- Twelve a year, two to a float: one under and one over three battery packs, which they locate and clamp.
- Datum: the float's axis; angles seen from above.
- Packs: two cell stacks side by side, 34 x 68 mm in outline, 244 to 252 mm long, 840 g each. They stand at r = 49 mm, at 60, 180 and 300°, long side across the radius. A 4 mm lead leaves the middle of each top.
- Room: hull bore 145 mm. A 59 mm column on the axis must slide through.
- Three M5 tie rods at r = 62, at 0, 120 and 240°.
- Two M5 studs with trim weights at r = 44, at 0 and 240°.
- A 3 mm steel air line at r = 44, 120°, which needs some sideways room.
- Total load about 3 kg, plus knocks in transport. Nothing here may short a damaged cell.

A disc between hull, column and three packs has little metal or plastic to spare, so I lay it out first. At 144 mm across with a 59.6 mm bore it clears hull and column. Pockets 34.4 mm wide and 68.4 mm long then leave 2 mm of wall to the bore and about 3 mm to the rim.

Acetal insulates, is light and carries 3 kg easily. The disc is routed from 8 mm plate, with pockets 5 mm deep, so 3 mm of floor remains.

The holes follow the brief: 5.5 mm for rods and studs, 10 mm in each pocket for the lead, and a 22 mm window that gives the air line its room. All of them mirror about the line through the air line. The same disc, turned over, therefore fits on top of the packs, and one routing job makes all twelve.

The model, in CadQuery:

```python
"""Battery disc."""

import math
import cadquery as cq

CLEAR = {3: 3.4, 4: 4.5, 5: 5.5, 6: 6.6}  # ISO 273 clearance holes
HULL_BORE = 145
AIR_ANGLE = 120
GUIDE_D = 59
CELL_D = 34
PACK_R, PACK_ANGLES, PACK_PLAY, PACK_LEAD_D = 49, (60, 180, 300), 0.4, 10
DISC_D, DISC_T, DISC_POCKET, DISC_WINDOW_D, DISC_WINDOW_R = HULL_BORE - 1, 8, 5, 22, 44
DISC_BORE = GUIDE_D + 0.6
TIE_R = 62
TIE_ANGLES = (0, 120, 240)
TRIM_R, TRIM_ANGLES = 44, (0, 240)  # trim weights, on two studs of the lower disc; they lift out between the packs


def polar(r, angle):
    return r * math.cos(math.radians(angle)), r * math.sin(math.radians(angle))


TIE_RODS = [polar(TIE_R, a) for a in TIE_ANGLES]
TRIM_AT = [polar(TRIM_R, a) for a in TRIM_ANGLES]

disc = (
    cq.Workplane("XY")
    .circle(DISC_D / 2)
    .circle(DISC_BORE / 2)
    .extrude(DISC_T)
    .faces(">Z")
    .workplane(origin=(0, 0, DISC_T))
    .polarArray(PACK_R, PACK_ANGLES[0], 360, len(PACK_ANGLES))
    .slot2D(2 * CELL_D + PACK_PLAY, CELL_D + PACK_PLAY, 90)
    .cutBlind(-DISC_POCKET)
    .pushPoints([polar(PACK_R, a) for a in PACK_ANGLES])
    .hole(PACK_LEAD_D)
    .pushPoints(TIE_RODS + TRIM_AT)
    .hole(CLEAR[5])
    .pushPoints([polar(DISC_WINDOW_R, AIR_ANGLE)])
    .hole(DISC_WINDOW_D)
)

result = disc
```
